A servo motor turns a robot's column through a spur gear stage, and this is the gear on the motor's shaft. Datum: the motor's flange, Z along the shaft.

- Shaft: 22 mm, with a shoulder at Z 6 and its end at Z 55, a 6 mm key and an M6 thread in the end. The end washer is 30 mm across.
- Mating gear: 112 teeth, module 1.75, 20°, hardened, 15 mm wide from Z 66 to 81, centre distance 122.5 mm.
- Lip seal for a 55 mm shaft at Z 8 to 16. It is already in the housing when the motor is lowered in with this gear on it.
- Below the seal the housing bore is 60 mm.
- Peak torque 21 N m, reversing, at up to 2900 rpm, in grease.
- 600 a year.

Centre distance and module leave 28 teeth, with a tip diameter of 52.5 mm. That is smaller than the 55 mm seal land, so the teeth fit through the seal. But the relaxed lip leaves them less than 0.75 mm a side, and nothing centres the motor yet, so their edges can nick it. Line the lip with 0.2 mm plastic film while the teeth pass, and draw the film out upward while the waist is in the seal, before the land enters. The land itself could also cut the lip: a 0.5 mm chamfer at 45° on its edge at Z 26 would start at 54 mm, and the relaxed lip is narrower than that. So this edge has a lead-in at 20° to the axis, from 51 mm at Z 26 to 55 mm at Z 20.5, rounded into the land with a 5 mm radius. The land keeps its full diameter up to Z 19.6, and the seal ends at Z 16. The teeth run from Z 64 to 83 and overlap the mating gear by 2 mm on each side.

The tooth force is 21 / 0.0245 = 860 N. Contact pressure is near 580 MPa, and about 730 with an allowance for shock. That is roughly the limit of toughened steel for long life, so the gear is made of 16MnCr5 and case hardened. The hard skin also serves the seal's lip, whose land is ground along with the bore.

Between land and teeth, a 42 mm waist lies below the 44.6 mm root and gives the hob 38 mm to run out. The 22 mm bore ends at Z 56, just past the shaft. There it opens to 32 mm, so the end washer sits inside the gear and clamps it against the shaft's shoulder.

The part in CadQuery (millimetres):

```python
"""J1 pinion."""

import math
import cadquery as cq


def polar(radius, angle):
    return radius * math.cos(math.radians(angle)), radius * math.sin(math.radians(angle))


KEYS = {12: (4, 7.8), 14: (5, 9.3), 19: (6, 12.3), 22: (6, 13.8)}  # DIN 6885 by shaft: width, axis to the hub groove's floor
BACKLASH = 0.08
J1_PINION_TEETH = (1.75, 28, 64, 83)  # module, count, start, end
J1_PINION = ((6, 55, 26, 42, 64, 52.5, 83), (6, 22, 56, 32, 83), 0.5)  # outside, inside, lead; z from the motor's flange
SEAL_LEAD = (2, 5.5, 5)  # opens the fitted seal's lip: off the land's radius, along the axis, radius into the land


def turn(shape):
    """Revolves the stepped blank, with its standing edges broken and the seal's slope on the land."""
    outside, inside, lead = shape
    bottom, land, shoulder, neck, gear, tip, top = outside
    _, shaft, step, bore, _ = inside
    deep, length, radius = SEAL_LEAD
    outer = [
        (land / 2 - lead, bottom),
        (land / 2, bottom + lead),
        (land / 2, shoulder - length),
        (land / 2 - deep, shoulder),
        (neck / 2, shoulder),
        (neck / 2, gear),
        (tip / 2 - lead, gear),
        (tip / 2, gear + lead),
        (tip / 2, top - lead),
        (tip / 2 - lead, top),
    ]
    inner = [
        (shaft / 2 + lead, bottom),
        (shaft / 2, bottom + lead),
        (shaft / 2, step - lead),
        (shaft / 2 + lead, step),
        (bore / 2, step),
        (bore / 2, top - lead),
        (bore / 2 + lead, top),
    ]
    return (
        cq.Workplane("XZ")
        .polyline(outer + inner[::-1])
        .close()
        .revolve(360, (0, 0, 0), (0, 1, 0))
        .edges(cq.selectors.NearestToPointSelector((0, 0, shoulder - length)))
        .fillet(radius)
    )


def tooth_gaps(teeth):
    """The gaps of a spur gear, 20 degrees, with a tooth on +X."""
    module, count, start, end = teeth
    pitch = module * count / 2
    base, tip, root = pitch * math.cos(math.radians(20)), pitch + module, pitch - 1.25 * module

    def involute(r):
        a = math.acos(min(base / r, 1))
        return math.tan(a) - a

    def half(r):
        return math.degrees((math.pi * module / 2 - BACKLASH) / (2 * pitch) + involute(pitch) - involute(r))

    outline = cq.Workplane("XY", origin=(0, 0, start)).circle(module * (count / 2 + 2))
    for k in range(count):
        a = 360 * k / count
        foot = polar(root, a - half(root))
        outline = outline.lineTo(*foot) if k else outline.moveTo(*foot)
        outline = (
            outline.lineTo(*polar(base, a - half(base)))
            .threePointArc(polar(pitch, a - half(pitch)), polar(tip, a - half(tip)))
            .lineTo(*polar(tip, a + half(tip)))
            .threePointArc(polar(pitch, a + half(pitch)), polar(base, a + half(base)))
            .lineTo(*polar(root, a + half(root)))
        )
    return outline.close().extrude(end - start)


def keyway(shaft, start, end):
    width, floor = KEYS[shaft]
    return cq.Workplane("XY", origin=(0, 0, start)).box(floor, width, end - start, centered=(False, True, False))


inside = J1_PINION[1]

result = (
    turn(J1_PINION)
    .cut(tooth_gaps(J1_PINION_TEETH))
    .cut(keyway(inside[1], inside[0], inside[-1]))
)
```
